- Job: keep three floating bus contacts in their moulded base behind a 600 V feeder unit, and insulate them.
- Datum: the unit's back, depths rearwards. The base seats the part at 24 mm; the bus bars begin at 64.
- Contacts: 69.85 mm pitch, each 30.4 wide and 26 high, its floor at 26 to 27.9 mm. Each must float 2 mm either way sideways and 2 mm in all vertically.
- Tabs at floor level: 20 wide, reaching 21 mm below the contact's centre; 28 wide, reaching 27 above. The upper one carries a 13.2 mm lead, leaving upwards.
- Midway between contacts the base has bores, 11.3 mm at the mouth and 10.8 at the foot, 12 deep, over earthed M5 threads. Upright slots, 3.6 wide and 8 deep, cross them and open into a recess of the same depth, 41 high at its mouth.
- Pulling the unit off takes 150 N: 50 N a contact.
- Between phases: 25.4 mm through air, 50.8 over surfaces. Between contact and earthed screw: 25.4 through air.
- 3,000 a year, beside warm copper.

The cap must hold the contacts in without holding them still. I compression mould it in glass-filled BMC, a thermoset that stays stiff beside warm copper and resists tracking.

Each contact has an open pocket with walls 4 mm thick at the foot. It leaves 2 mm on either side and 2 mm in all lengthwise. Notches in the end walls let the tabs out; the wall above them forms a ledge 0.3 mm over the tabs, which takes the 50 N pull. The upper notch rises in its middle for the lead, so the ledge catches the wide tab on both sides of it.

With two contacts floated together, 69.85 − 30.4 − 4 = 35 mm of air remains. For the surface path, a fin stands 7 mm out all round each web between the pockets and enters the base's slot. That gives an estimated 53 mm, to be measured.

The earthed screws sit deep in collars as high as the pockets, with spigots below them in the base's bores. The contact's arms lean inwards, so even one floated toward the screw stays about 14 mm from the collar's bore at the rim. The screw's head lies 13 mm below the rim, which makes 27 mm of air. Draft throughout lets the mould open straight.

The part in CadQuery (millimetres):

```python
"""Stab cap."""

import cadquery as cq

GA14 = 1.9
M5_CLEAR = 5.5
LEAD_D = 13.2
BUS_PITCH = 69.85
PLATE_Z, RIM_Z, JAW_Z, CAP_TOP, STAB_WALL = 12, 24, 26, 46, 4
JAW_W = 30
JAW_ROOT = 26
JAW_TAB_W = 28
JAW_TAB = 27
FLOAT, SIDE_FLOAT = 2, 2  # in all along the bar, and each way across it
POCKET_W, SPIGOT_D = JAW_W + 2 * SIDE_FLOAT + 0.2, 11
FIN_H, FIN_T = 7, 3  # a fin all round each web of the cap gives 50.8 over surfaces between the phases


def cap_windows():
    """Notches in the pockets' end walls: low ones over the jaws' tabs, a high one for each lead."""
    low = (
        cq.Workplane("XY", origin=(0, 0, RIM_Z))
        .rarray(BUS_PITCH, 1, 3, 1)
        .rect(JAW_TAB_W + 2 * SIDE_FLOAT + 1, 2 * JAW_TAB)
        .extrude(JAW_Z + GA14 + 0.3 - RIM_Z, taper=3)
    )
    high = (
        cq.Workplane("XY", origin=(0, JAW_ROOT / 2 + STAB_WALL, RIM_Z))
        .rarray(BUS_PITCH, 1, 3, 1)
        .rect(LEAD_D + 4, 3 * STAB_WALL)
        .extrude(CAP_TOP - STAB_WALL - RIM_Z, taper=3)
    )
    return low.union(high)


# Three pockets in which the jaws float, joined by webs with screw collars
pocket_l, height = JAW_ROOT + FLOAT, CAP_TOP - RIM_Z
webs = (
    cq.Workplane("XY", origin=(0, 0, RIM_Z))
    .rect(2 * BUS_PITCH, JAW_ROOT)
    .extrude(STAB_WALL, taper=2)
)
outlines = (
    cq.Sketch()
    .rarray(BUS_PITCH, 1, 3, 1)
    .rect(POCKET_W + 2 * STAB_WALL, pocket_l + 2 * STAB_WALL)
    .reset()
    .vertices()
    .fillet(STAB_WALL)
)
walls = (
    cq.Workplane("XY", origin=(0, 0, RIM_Z))
    .placeSketch(outlines)
    .extrude(height, taper=1)
)
pockets = (
    cq.Workplane("XY", origin=(0, 0, CAP_TOP))
    .rarray(BUS_PITCH, 1, 3, 1)
    .rect(POCKET_W + 0.8, pocket_l + 0.7)
    .extrude(-height, taper=1)
)
cap = webs.union(walls).cut(pockets).cut(cap_windows())

for reach in (STAB_WALL + FIN_H, -FIN_H):
    fins = (
        cq.Workplane("XY", origin=(0, 0, RIM_Z))
        .rarray(BUS_PITCH, 1, 2, 1)
        .rect(FIN_T, JAW_ROOT + 2 * FIN_H)
        .extrude(reach, taper=1)
    )
    cap = cap.union(fins)

collar = (
    cq.Workplane("XZ")
    .polyline([
        (0, PLATE_Z + 0.5),
        (SPIGOT_D / 2 - 0.25, PLATE_Z + 0.5),
        (SPIGOT_D / 2, RIM_Z),  # lengthens the creepage path
        (9, RIM_Z),
        (8.6, CAP_TOP),  # keeps 25.4 of air between jaw and screw
        (0, CAP_TOP),
    ])
    .close()
    .revolve(360, (0, 0, 0), (0, 1, 0))
)
bore = (
    cq.Workplane("XZ")
    .polyline([
        (0, PLATE_Z),
        (M5_CLEAR / 2 + 0.15, PLATE_Z),
        (M5_CLEAR / 2, RIM_Z),
        (M5_CLEAR / 2 + 0.1, RIM_Z + STAB_WALL),
        (5.4, RIM_Z + STAB_WALL),
        (5.8, CAP_TOP),
        (0, CAP_TOP),
    ])
    .close()
    .revolve(360, (0, 0, 0), (0, 1, 0))
)
for x in (-BUS_PITCH / 2, BUS_PITCH / 2):
    cap = cap.union(collar.translate((x, 0, 0))).cut(bore.translate((x, 0, 0)))

result = cap
```
